- Joins a robot arm's elbow joint to its forearm, turning the line of the arm by 90°.
- Datum: centre of the joint's seam, on the joint's axis.
- The forearm's axis is square to the joint's and lies 89 mm behind the seam. The forearm's seam is 104 mm out from the joint's axis.
- Joint side: a 95.9 mm spigot, 13 mm long, with twelve radial M4 threads 7 mm in from the seam, and slots for two 6 mm dowels.
- Forearm side: a 64 mm spigot, 10.5 mm long, with six radial M3 threads 5.5 mm in, and slots for two 3 mm dowels.
- On both sides the dowels sit opposite each other in the plane of the two axes, level with the threads and midway between two of them.
- Rubber bands, 13 and 10 mm wide, cover the screws. They fit over 108 and 74 mm.
- Two supply wires and a signal pair pass inside.
- The joint turns it with up to 150 N m.
- Wiped with disinfectant. 60 a year.

Between two round sockets at right angles, the natural shape is a hollow bend that narrows from 120 to 77 mm. Milling it from solid would leave no way to hollow the curve. Sand casting in A356 with a core does it, and a pattern is affordable for 60 a year.

The wall is 5 mm measured square to the bend's centreline. On the inside of the bend the taper thins it to 3.9 mm, which A356 still fills over so short a stretch. The wires get a smooth passage. Only the ends are machined: a 96 mm socket and a 64 mm one, each with a ledge behind it, countersunk screw holes and two dowel holes.

The dowels carry the torque. 150 N m across 96 mm is 1.56 kN on each, or 55 MPa of shear in 6 mm. At the forearm's socket the ring is 74 mm outside and 64 mm inside, and 150 N m in bending gives 9 MPa before the screw holes are taken off.

Outside, the ends step down to 108 and 74 mm to seat the rubber bands. Paint covers the rest.

The model, in CadQuery:

```python
"""Elbow."""

from math import cos, radians, sin
import cadquery as cq

CLEAR = {2.5: 2.9, 3: 3.4, 4: 4.5, 5: 5.5, 6: 6.6, 8: 9, 10: 11}
SINK = {3: 6.72, 4: 8.96}  # heads of ISO 10642
LEAD = 0.5
TIGHT = 0.03
ELBOW_BACK = 153
SEAM = 0.5
LARGE = dict(
    d=120, centre=64, branch_d=108,
    spigot=96, socket=13, radial=(4, 12), radials=12, key=(6, 10), radial_z=7, band=13)
SMALL = dict(
    d=80, branch_d=74,
    spigot=64, socket=10.5, radial=(3, 10), radials=6, key=(3, 8), radial_z=5.5, band=10, band_d=77)
ELBOW_OUT, ELBOW_END, ELBOW_WALL = ELBOW_BACK - LARGE["centre"], 104, 5


def turned(corners):
    """A turned piece through corners (diameter, z)."""
    points = [(d / 2, z) for d, z in corners]
    return cq.Workplane("XZ").polyline(points).close().revolve(360, (0, 0, 0), (0, 1, 0)).val()


def radially(angles, d, z):
    """Places on a cylinder, with z pointing outward."""
    return [
        cq.Location((0, 0, 0), (0, 0, 1), angle) * cq.Location((d / 2, 0, z)) * cq.Location((0, 0, 0), (0, 1, 0), 90)
        for angle in angles
    ]


def rod(seam, d, low, high):
    return cq.Workplane(seam).workplane(offset=low).circle(d / 2).extrude(high - low)


def make_ring(seam, outer, inner, low, high):
    return cq.Workplane(seam).workplane(offset=low).circle(outer / 2).circle(inner / 2).extrude(high - low)


def radial_places(j, d):
    return radially(range(180 // j["radials"], 360, 360 // j["radials"]), d, -j["radial_z"])


def key_places(j):
    """Two dowels in each socket's wall clock the spigot, and key it."""
    return radially((0, 180), j["branch_d"], -j["radial_z"])


def cut_socket(body, j, seam):
    """The seat for a spigot, with its dowels and its circle of countersunk radial screws."""
    m = j["radial"][0]
    bottom = (j["spigot"] - j["branch_d"]) / 2 - 1
    screw = turned([(0, 0.5), (SINK[m] + 1.6, 0.5), (CLEAR[m], (CLEAR[m] - SINK[m]) / 2 - 0.3), (CLEAR[m], bottom), (0, bottom)])
    for place in radial_places(j, j["branch_d"]):
        body = body.cut(cq.Workplane(obj=screw.moved(seam.location * place)))
    dowel = cq.Workplane("XY").circle((j["key"][0] - TIGHT) / 2).extrude(bottom).val()
    for place in key_places(j):
        body = body.cut(cq.Workplane(obj=dowel.moved(seam.location * place)))
    seat = turned([(0, -j["socket"]), (j["spigot"], -j["socket"]), (j["spigot"], -SEAM - LEAD), (j["spigot"] + 2 * LEAD + 2 * SEAM, 0), (0, 0)])
    return body.cut(cq.Workplane(obj=seat.moved(seam.location)))


JOINT_SEAM = cq.Plane((0, 0, 0), (1, 0, 0), (0, 0, 1))
ELBOW_SEAM = cq.Plane((ELBOW_END, 0, -ELBOW_OUT), (0, 0, 1), (1, 0, 0))


def elbow_body(start, bend, end, past):
    """A quarter turn that narrows from the elbow joint to the forearm; start, bend and end give its diameters."""
    straight = SEAM + LARGE["band"]
    radius, steps = ELBOW_OUT - straight, 8
    sections = []
    for k in range(steps + 1):
        turn = radians(90 * k / steps)
        share = sin(turn) ** 2
        plane = cq.Plane(
            (radius * (1 - cos(turn)), 0, -straight - radius * sin(turn)),
            (cos(turn), 0, sin(turn)),
            (sin(turn), 0, -cos(turn)),
        )
        sections.append(cq.Workplane(plane).circle((bend[0] + (bend[1] - bend[0]) * share) / 2).val())
    return (
        cq.Workplane(obj=cq.Solid.makeLoft(sections))
        .union(rod(JOINT_SEAM, start, -straight, past - SEAM))
        .union(rod(ELBOW_SEAM, bend[1], radius - ELBOW_END, -SEAM - SMALL["band"]))
        .union(rod(ELBOW_SEAM, end, -SEAM - SMALL["band"], past - SEAM))
    )


def elbow_outside(stock=0):
    return elbow_body(LARGE["branch_d"], (LARGE["d"], SMALL["band_d"]), SMALL["branch_d"], stock)


def elbow_room(past=1):
    room = elbow_body(
        LARGE["spigot"] - 6,
        (LARGE["d"] - 2 * ELBOW_WALL, SMALL["band_d"] - 2 * ELBOW_WALL),
        SMALL["spigot"] - 6,
        past,
    )
    for j, seam in ((LARGE, JOINT_SEAM), (SMALL, ELBOW_SEAM)):  # a ledge under each socket
        room = room.cut(make_ring(seam, j["d"] + 20, j["spigot"] - 6, -j["socket"] - 5, 0))
    return room


part = elbow_outside().cut(elbow_room())
part = cut_socket(part, LARGE, JOINT_SEAM)
part = cut_socket(part, SMALL, ELBOW_SEAM)

result = part
```
